Please design the block that joins the two thigh plates of a robot's leg and holds the ankle's drive between them. Take the drive's axis and the leg's middle plane as datum.

The plates' inner faces lie 20 mm either side. Each has holes for M5 screws, 10 mm fore and aft, and a 4 mm dowel hole between them, all 42.5 mm above and below the axis. The dowels also keep bearings in the two plates in line.

The drive's mounting face lies 1 mm outward of the middle. It has a 34 mm pilot and four M3 threads on a 43 mm circle, at 45°; its 52 mm body points inward. Outward turns a rope drum, 64.8 mm across. Its 2.4 mm ropes run down, 30 mm fore and aft of the axis. Its outer end runs in a bearing in the outer plate. The knee's turnbuckles pass the drive in the middle plane, and come within 31 mm of the axis fore and aft.

Peak torques: 30 N m from this drive, 73 through the plates. We need 200 a year.

Two things have to fit between the same plates: a 52 mm drive on one side and a 64.8 mm drum on the other. The knee's turnbuckles pass them fore and aft. That leaves material only above and below them, so the mount is two posts joined by a thin web.

The posts are 15 mm thick and stand 70 mm apart, which clears the drum by 2.6 mm. They are 32 mm wide, so the ropes at 30 mm pass freely. The web is 4 mm thick and 55 mm wide at the drive, which clears the knee's turnbuckles by 3.5 mm, with the pilot bore and four countersunk holes.

With both torques at once, the dowels, 85 mm apart, each take about 103 / 0.085 = 1,200 N, which 6061-T6 bears easily. It is milled from one block, because a bolted frame would lose the plates' alignment.

Each dowel hole is reamed right through the 40 mm post and takes a dowel at both ends. So both plates are set by one hole, and agree with each other whatever the error in its position. A lean would still put them out of line, and the drum runs between the drive's bearing and one in the outer plate. So each hole must lie true to the pilot bore, within a zone 0.025 mm across over the whole 40 mm; bore and ream them in one set-up.

The part in build123d (millimetres):

```python
"""Ankle mount. Joins the thigh plates and holds the ankle module, whose mounting face is z = 0. Each dowel hole is reamed right through, and serves both plates."""

import math
from functools import cache
from types import SimpleNamespace
from build123d import *

PITCH = {2.5: 0.45, 3: 0.5, 4: 0.7, 5: 0.8, 6: 1, 8: 1.25}
CLEARANCE = {2.5: 2.9, 3: 3.4, 4: 4.5, 5: 5.5, 6: 6.6, 8: 9}
SUNK_HEAD = 2.24
DOWEL_PLAY = 0.02
LEAD_IN = 0.3
PIN = (4, 12)
REAMED, PRESSED = ({d: round(d + k * DOWEL_PLAY, 2) for d in (3, 4, 6)} for k in (1, -1))
TAIL_X = 4.6  # the cables' pads on a small board
LARGE = SimpleNamespace(
    name="Large", r=44, length=48, web=5, out=6, pilot=68,
    ratio=24,  # 5 x 4.8: sun and ring of 24 and 96 teeth, module 0.5, then of 15 and 57, module 0.8
    mount=(4, 38.5, 6, 0), screws=(5, 18, 6, 0), dowels=(4, 18, 3, 90), thread=11,  # size, circle radius, count, first angle; depth in the carrier
    roller=(50, 66, 8), roller_z=-6.5, gear_r=26, gear_z=(-9, -24), sun=(6.5, 6, 5), bearing="688",  # sun: radius, bore, length
    stator=(28, 36), stack=(-13, -30), bell=(39.6, -37), can_z=(-4, -10), board_z=-41.5, board_r=40.5, lid_r=42.5, lid_screw_r=37.5, lead=(5, 39.9),
    phases=[(x, -16.2) for x in (-21.1, -4.4, 12.2)], phase_d=1.4, phase_hole=2,  # where the motor's wires end on the board
    poles=[(x, 33.2) for x in (-2.75, 2.75)], pole_hole=2.5,  # where the supply's wires do: minus, plus
    notch=(58, 13), cable_end=30.5,  # the lid's opening for the cables: its width, and where it starts
    guide=(36.5, 2, 0.4, 0.05), peg_r=39.5,  # the lead guide's foot: inner radius and thickness; its room to the bell and to the can
    thermal_pad=(45, 10), thermal_pads=[(3.5, -9.3), (2.5, -25.4)],  # size, and middles on the board, clear of the motor's wires
)
SMALL = SimpleNamespace(
    name="Small", r=26, length=50, web=4, out=5, pilot=34,
    ratio=48,  # 6 x 8: sun and ring of 18 and 90 teeth, module 0.4, then of 12 and 84, module 0.45
    mount=(3, 21.5, 4, 45), screws=(4, 8, 3, 90), dowels=(3, 8, 3, 30), thread=8,
    roller=(25, 36, 5), roller_z=-6.5, gear_r=21.5, gear_z=(-9.5, -22.5), sun=(4, 4, 4), bearing="685",
    stator=(8, 18.5), stack=(-27.5, -36.5), bell=(21.2, -39), can_z=(-18, -24.5), board_z=-43.5, board_r=23.2, lid_r=26, lid_screw_r=20.2, lead=(4.5, 21.6),
    phases=[(x, -9.2) for x in (-11.4, -2.4, 6.6)], phase_d=1.3, phase_hole=1.1,  # 1 mm wire in a PTFE sleeve
    poles=[(k * TAIL_X / 2, 19.3) for k in (-3, -1, 1, 3)], pole_hole=2.15,
    notch=(21, 13), cable_end=19,
    guide=(15, 1.5, 0.6, 0.35), peg_r=17,
    thermal_pad=(24, 11), thermal_pads=[(2, -2.4)],
)
SPAR_X = (20, 28)
ANKLE_FACE_X = 1
MOUNT_POST = (35, 50)
MOUNT_SCREW_Y = 10
FLIP = Rot(0, 180, 0)


def polar(r, angle):
    return r * math.cos(math.radians(angle)), r * math.sin(math.radians(angle))


def circle_of(pattern, z=0):
    """The places of a bolt circle."""
    _, r, count, first = pattern
    return [Pos(*polar(r, first + 360 * k / count), z) for k in range(count)]


def both(points):
    """Half an outline and its mirror image about x = 0."""
    return [*points, *((-x, y) for x, y in reversed(points) if x)]


def outline(points, radius=0):
    """A polygon with rounded corners."""
    area = sum(a[0] * b[1] - b[0] * a[1] for a, b in zip(points, [*points[1:], points[0]]))
    with BuildSketch(mode=Mode.PRIVATE) as sketch:
        with BuildLine():
            Polyline(*(points if area > 0 else points[::-1]), close=True)
        make_face()
        if radius:
            fillet(sketch.vertices(), radius)
    return sketch.sketch


def blend(sketch, corner, radius=7.5):
    """Rounds an inside corner and its mirror images for the cutter."""
    fillet(sketch.vertices().filter_by(lambda v: math.dist((abs(v.X), abs(v.Y)), corner) < 0.1), radius)


def section_of(points, lead=LEAD_IN):
    """The half section (r, z) of a round piece, with a lead-in on each square outside corner."""
    corners = [Vector(p) for p in points]
    turn = math.copysign(1, sum(a.cross(b).Z for a, b in zip(corners, corners[1:] + corners[:1])))
    broken = []
    for a, b, c in zip(corners[-1:] + corners, corners, corners[1:] + corners[:1]):
        into, out = b - a, c - b
        if lead and b.X and min(into.length, out.length) > 2.5 * lead and turn * into.normalized().cross(out.normalized()).Z > 0.99:
            broken += [b - into.normalized() * lead, b + out.normalized() * lead]
        else:
            broken.append(b)
    return Face(Wire.make_polygon([(p.X, 0, p.Y) for p in broken]))


def ring(r0, r1, z0, z1):
    return [(r0, z0), (r1, z0), (r1, z1), (r0, z1)]


def cutter(points):
    return Solid.revolve(section_of(points, 0), 360, Axis.Z)


@cache
def plain(d, depth):
    """Hole cutters start on the face at z = 0 and point to -z, as their screws do."""
    return cutter(ring(0, d / 2, 0, -depth))


@cache
def seat(d, depth):
    return cutter([(0, 0), (d / 2 + LEAD_IN, 0), (d / 2, -LEAD_IN), (d / 2, -depth), (0, -depth)])


@cache
def tapped(d, reach):
    """A blind thread for a screw that goes in by reach, with the tap's run-out and the drill's point."""
    core, thread = (d - PITCH[d]) / 2, reach + 1.6 * PITCH[d]
    drilled = thread + 1.6 * PITCH[d]
    return cutter([(0, 0), (d / 2, 0), (d / 2, -thread), (core, -thread), (core, -drilled), (0, -drilled - core * math.tan(math.radians(20)))])


@cache
def sunk(d, depth):
    head, r = SUNK_HEAD * d / 2, CLEARANCE[d] / 2
    return cutter([(0, 0), (head, 0), (r, r - head), (r, -depth), (0, -depth)])


def holes(tool, *places):
    add([place * tool for place in places], mode=Mode.SUBTRACT)


def mount_holes(m, face, depth=None):
    """Pilot and screw holes for a module whose mounting face is the place face."""
    depth = depth or m.web
    if m is LARGE:
        holes(seat(m.pilot, m.roller_z + m.roller[2]), face * FLIP)
        holes(plain(m.roller[1] - 5, depth), face * FLIP)
    else:
        holes(seat(m.pilot, depth), face * FLIP)
    holes(sunk(m.mount[0], depth), *(face * at for at in circle_of(m.mount, depth)))


MOUNT_PINS = [(0, k * sum(MOUNT_POST) / 2) for k in (-1, 1)]
MOUNT_SCREWS = [(y, z) for y in (-MOUNT_SCREW_Y, MOUNT_SCREW_Y) for _, z in MOUNT_PINS]
MOUNT_ENDS = [k * SPAR_X[0] - ANKLE_FACE_X for k in (-1, 1)]

(near, far), (low, top) = MOUNT_POST, MOUNT_ENDS
with BuildPart() as p:
    with BuildSketch(Plane.XY.offset(low)) as plan:
        add(outline(both([(16, -far), (16, 2 - near), (27.5, -12), (27.5, 12), (16, near - 2), (16, far)])))
        blend(plan, (16, near - 2))
    extrude(amount=top - low)
    for z, align in ((0, Align.MAX), (SMALL.web, Align.MIN)):
        with Locations((0, 0, z)):
            Box(60, 2 * near, 30, align=(Align.CENTER, Align.CENTER, align), mode=Mode.SUBTRACT)
    mount_holes(SMALL, Pos())
    holes(tapped(5, 8), *(Pos(x, y, top) for x, y in MOUNT_SCREWS), *(Pos(x, y, low) * FLIP for x, y in MOUNT_SCREWS))
    holes(plain(PRESSED[PIN[0]], top - low), *(Pos(x, y, top) for x, y in MOUNT_PINS))

result = p.part
```
